- Job: stop a steel ring gear from turning in an aluminium drum if their press fit loosens when hot.
- Radii are from the wheel's axis. Drum wall: 54.75 to 62 mm, with a 3 mm radial hole. The pin goes in from outside and must not work inward.
- Ring gear's collar: 52 to 54.8 mm radius, with an open slot 3.1 mm wide. The gear drops over the pins after they are fitted.
- A rotor turns inside, at 51 mm radius. Outside, rollers spin above the drum, down to 64 mm.
- Three pins share 30 N m at the peak, in both directions.
- The outer end is exposed to splashes.
- 1,200 a year.

Each pin carries 30 / 3 / 0.0536 m = 187 N in the collar's slot. A shank of 3 mm sees 26 MPa in shear, so strength leaves the material free. Stainless 303 turns easily and needs no plating on its wet outer end.

The shank is 3.03 mm, a press in the 3 mm hole. It is 9.5 mm long and so ends at 52.5 mm radius. That puts 2.25 mm of it in the slot and keeps it 1.5 mm from the rotor. A 0.3 mm chamfer starts it in the hole.

A plain dowel could be driven too far, into the rotor. A head 5 mm across stops this one on the drum. It is 1 mm high and leaves at least 1 mm under the rollers. Turned from bar of the head's size, the pin is finished as it is parted off.

CAD program (CadQuery, mm):

```python
"""Ring pin. z = 0 is the underside of its head, which lies on the drum at 62 mm radius; +Z points away from the wheel's axis."""

import cadquery as cq

DOWEL_D = 3
LEAD_IN = 0.3
PIN_PRESS = 0.03
RING_PIN_L, RING_PIN_HEAD = 9.5, (5, 1)

result = (
    cq.Workplane("XY")
    .circle(RING_PIN_HEAD[0] / 2)
    .extrude(RING_PIN_HEAD[1])
    .faces("<Z")
    .workplane()
    .circle((DOWEL_D + PIN_PRESS) / 2)
    .extrude(RING_PIN_L)
    .faces("<Z")
    .edges()
    .chamfer(LEAD_IN)
)
```
